Close the rear of a small infrared camera box whose opening is 43 x 46 mm with 1.5 mm corner radii and a rebate 1.6 mm deep. Measured from the centre and seen from the front, a solid lug 12 mm wide fills the depth at x = 9.5 from the bottom wall up to y = -17, and a 3.5 mm cable slants out at x = -18.6, y = -21, beside a notch in the bottom wall that is 4.8 mm wide and runs 6.5 mm in from the wall's rear edge. The circuit board's rear face lies 3.4 mm inside the outer surface and must be held against bosses on a 28 mm square, which have pilot holes for ST2.2 screws; the outside rests flat on a mount, light must stay out, and 200 a year are made without tooling.

One piece can close the box and hold the board. It is a PETG plate of 42.5 x 45.5 x 1.6 mm, with 0.25 mm of play a side, flush in the rebate. I print it outer face down and solid, in PETG coloured with carbon black, because infrared passes through sparse infill and can pass through clear or dyed PETG.

Four 5 mm spacers rise to 3.4 mm from the outer face and meet the board at its holes. Each screw goes through a spacer and the board into the boss, so the same four screws do both jobs. Their heads are sunk 0.1 mm below the surface, because the back has to lie flat on the mount.

The lower edge has a notch 12.5 mm wide for the lug. The corner is cut away by about 8 x 4.4 mm, which lets the cable slant out without a sharp bend. Unfilled, the gap round it lets light in: the cable takes up only about 12 of the cut's 34 mm², which leaves 22 mm² open. The notch in the box's bottom wall opens into the same corner and lets in more. So once the back is screwed on, I fill both the gap, about 3 mm at its widest, and the notch with black neutral-cure silicone, level with the outer faces of back and wall. It is coloured with carbon black, as the plate is, to stop infrared too. It cures for a day before the camera goes on its mount, and has to be cut if the back is to come off again.

The model, in CadQuery:

```python
"""Camera back."""

import cadquery as cq

FIT = 0.25  # play a side where a piece drops into a printed one
WALL = 1.6
RIM = 1  # wall that is left round a cover
SCREW_HEAD_D = 3.8
SCREW_CLEAR = 2.5
SCREW_SUNK = 0.1
SCREW_BOSS_D = 5
MOUNT_SCREW_X = 9.5
CAMERA_W, CAMERA_L, CAMERA_H = 45, 48, 11
CAMERA_CORNER = 2.5
LUG_W, LUG_T = 12, 7
MODULE_HOLES = 28
MODULE_T = 1.2
MODULE_Z = -6.4
CAMERA_CABLE_D = 3.5
CABLE_X, CABLE_Y = -18.6, -21  # where it leaves the box, at the rear edge of the bottom wall
CABLE_NOTCH_W = 4.8
MODULE_SCREWS = [(x * MODULE_HOLES / 2, y * MODULE_HOLES / 2) for x in (-1, 1) for y in (-1, 1)]

spacer_h = CAMERA_H + MODULE_Z - MODULE_T

lug_notch = (
    cq.Workplane("XY")
    .center(MOUNT_SCREW_X, (LUG_T - CAMERA_L) / 2)
    .rect(LUG_W + 2 * FIT, LUG_T + 2 * FIT)
    .extrude(WALL)
)
# the cable's way out, filled with black silicone once the back is on
cable_notch = (
    cq.Workplane("XY")
    .center(CABLE_X, CABLE_Y - CABLE_NOTCH_W / 2)
    .rect(2 * CABLE_NOTCH_W + 1, 2 * CABLE_NOTCH_W + 0.4)
    .extrude(WALL)
    .edges("|Z")
    .fillet(CAMERA_CABLE_D / 2)
)

back = (
    cq.Workplane("XY")
    .rect(CAMERA_W - 2 * (RIM + FIT), CAMERA_L - 2 * (RIM + FIT))
    .extrude(WALL)
    .edges("|Z")
    .fillet(CAMERA_CORNER - RIM)
    .cut(lug_notch)
    .cut(cable_notch)
    .faces(">Z")
    .edges()
    .chamfer(0.2)
)

# spacers press the board to its bosses
spacers = cq.Workplane("XY").pushPoints(MODULE_SCREWS).circle(SCREW_BOSS_D / 2).extrude(spacer_h)

# the screws' way through the cover, rising from the outer face
result = (
    back.union(spacers)
    .faces("<Z")
    .workplane(origin=(0, 0, 0))
    .pushPoints(MODULE_SCREWS)
    .cskHole(SCREW_CLEAR, SCREW_HEAD_D + 2 * (SCREW_SUNK + 0.3), 90)
)
```
